A kiosk's side walls are flat 1.2 mm steel and would drum and dent when leaned on, so each needs stiffening at two heights, for which 4,800 pieces a year are wanted. Measured from the piece's middle, the wall is free for 150 mm forward and 170 mm rearward, and there is 30 mm of depth before the inner frame; a 3 mm thick, 20 mm wide steel tie from that frame butts squarely on the piece between 62 and 65 mm rearward, and is cut to suit its height. The worst push is 58 N at the middle, indoors, and the piece is painted over together with the wall.

A stiffener on thin sheet needs height more than metal. I fold a hat section from the wall's own 1.2 mm DC01, which spot welds to it without a mismatch in thickness.

The hat is 12 mm high and 52 mm across its feet. That gives about 2,000 mm⁴, where a flat strip as wide has 7.5 mm⁴. Taken as a beam on its end supports, 58 N at the middle of 280 mm makes 58 × 280/4 = 4,060 N mm, or about 13 MPa on the 317 mm³ at the feet. Stiffness sets the shape, not strength.

Each foot is 13 mm wide, for a row of spot welds. The crown is flat and 26 mm wide inside, so the 20 mm tie lands fully on it. At 280 mm the rib stops short of both ends of the free wall. It has no holes and is symmetrical, so one piece serves both sides and both heights.

The part in CadQuery (millimetres):

```python
"""Side rib."""

import cadquery as cq

THIN = 1.2  # sheet of the wall and of this rib, and the rib's inside bend radius
RIB_L = 280
RIB_W = 26
RIB_H = 12
RIB_FOOT = 13


def hat(wide, high, foot, t, long):
    """A hat section with its feet on z = 0, run along x; wide and high are inside."""
    half = wide / 2
    top = high + t
    body = (
        cq.Workplane("YZ")
        .polyline([
            (-half - foot, 0), (-half, 0), (-half, high),
            (half, high), (half, 0), (half + foot, 0),
            (half + foot, t), (half + t, t), (half + t, top),
            (-half - t, top), (-half - t, t), (-half - foot, t),
        ])
        .close()
        .extrude(long / 2, both=True)
    )

    def at_bend(edge):
        return abs(edge.Center().y) < half + 1.5 * t

    def inside(edge):
        return t / 2 < edge.Center().z < top - t / 2

    # inside of the bends, then outside
    body = body.edges("|X").filter(lambda e: at_bend(e) and inside(e)).fillet(t)
    return body.edges("|X").filter(lambda e: at_bend(e) and not inside(e)).fillet(2 * t)


result = hat(RIB_W, RIB_H - THIN, RIB_FOOT, THIN, RIB_L)
```
